This is the front end of a servo motor, which centres the motor on a robot joint and holds its front bearing. From the mounting face as z = 0: the joint has a 100 H7 bore in front and four M12 threads on a 200 mm circle at 45°, with room for a flange 188 mm across. A 35 × 72 × 17 bearing starts at z = 7, and a 35 × 52 × 7 shaft seal ahead of it keeps gearbox grease out. The motor's housing, 176 mm outside and 146 inside, starts at z = 18. Four M6 tie bolts on a 163 mm circle, at 0°, go in from the front. The bearing sees up to 2.9 kN, and peak torque is 120 N m. 900 a year.

Pilot, seal seat, bearing seat and housing register all have to run true to one axis, so nearly every surface gets turned. A casting would save little, and I start from square 6061 bar.

The flange is 180 mm square and 18 mm thick, which puts the M12 holes in the corners. The pilot is 4 mm high and 0.02 mm under 100. Behind it the seal seat is 52 mm and the bearing seat 71.98 mm, for a light press, held within 0.03 mm of the pilot. A collar of 86 mm carries that seat back to z = 24, so the whole 17 mm width of the bearing is held. A 146 mm register centres the housing.

The tie bolts' heads sink 10 mm, clear of the joint's face, with 8 mm of metal under them. Holes are drilled in a jig; the seats are masked for paint.

The model, in OpenSCAD:

```openscad
// Main front shield.

$fn = 192;
eps = 0.01;

CLOSE_PLAY = 0.02;
PLAY = 0.04;
TIGHT = 0.02;  // of an outer ring in its seat
EDGE = 0.5;  // chamfer on turned edges
CLEARANCE_6 = 6.6;
CLEARANCE_12 = 13.5;
COUNTERBORE_6 = 11;

square_size = 180;
flange = 18;
pilot = 100;
pilot_h = 4;
bolts_n = 4;
bolts_pcd = 200;
bolts_start = 45;
stator = 150;
ties_n = 4;
ties_pcd = 163;
front_od = 72;
front_b = 17;
seal_od = 52;
seal_b = 7;
TIE_SINK = 10;  // the tie bolts go in from the mounting face, so that shields and brake stay fast while the cover is off

bearing = 11 - pilot_h;
end = bearing + front_b;

module circle_of(n, pcd, start = 0) {
    for (k = [0 : n - 1])
        rotate(start + k * 360 / n)
            translate([pcd / 2, 0, 0])
                children();
}

// A round step from z = 0 up to h, with its upper edge chamfered
module step(d, h) {
    cylinder(d = d, h = h - EDGE);
    translate([0, 0, h - EDGE - eps])
        cylinder(r1 = d / 2 + 0, r2 = d / 2 - EDGE, h = EDGE + eps);
}

module flange_plate() {
    linear_extrude(flange)
        offset(r = square_size / 10)
            square(square_size * 0.8, center = true);
}

module body() {
    flange_plate();

    // pilot
    rotate_extrude()
        polygon([
            [0, -pilot_h],
            [(pilot - CLOSE_PLAY) / 2 - EDGE, -pilot_h],
            [(pilot - CLOSE_PLAY) / 2, -pilot_h + EDGE],
            [(pilot - CLOSE_PLAY) / 2, flange / 2],
            [0, flange / 2]
        ]);

    // stator spigot and bearing boss
    rotate_extrude()
        polygon([
            [0, flange / 3],
            [(stator - 4 - PLAY) / 2, flange / 3],
            [(stator - 4 - PLAY) / 2, flange + 3 - EDGE],
            [(stator - 4 - PLAY) / 2 - EDGE, flange + 3],
            [front_od / 2 + 7, flange + 3],
            [front_od / 2 + 7, end - EDGE],
            [front_od / 2 + 7 - EDGE, end],
            [0, end]
        ]);
}

// Seal seat, lip, relief and bearing seat
module bore() {
    seal_r = seal_od / 2;
    seal_z = seal_b - pilot_h;
    lip_r = seal_r - 4;
    relief_r = front_od / 2 - 3;
    seat_r = (front_od - TIGHT) / 2;

    rotate_extrude()
        polygon([
            [0, -pilot_h - eps],
            [seal_r + EDGE + eps, -pilot_h - eps],
            [seal_r, -pilot_h + EDGE],
            [seal_r, seal_z],
            [lip_r + EDGE, seal_z],
            [lip_r, seal_z + EDGE],
            [lip_r, bearing - 2 - EDGE],
            [lip_r + EDGE, bearing - 2],
            [relief_r, bearing - 2],
            [relief_r, bearing - EDGE],
            [relief_r + EDGE, bearing],
            [seat_r, bearing],
            [seat_r, end - EDGE],
            [seat_r + EDGE + eps, end + eps],
            [0, end + eps]
        ]);
}

difference() {
    body();
    bore();

    circle_of(ties_n, ties_pcd) {
        translate([0, 0, -1])
            cylinder(d = COUNTERBORE_6, h = TIE_SINK + 1);
        translate([0, 0, -1])
            cylinder(d = CLEARANCE_6, h = flange + 2);
    }

    circle_of(bolts_n, bolts_pcd, bolts_start)
        translate([0, 0, -1])
            cylinder(d = CLEARANCE_12, h = flange + 2);
}
```
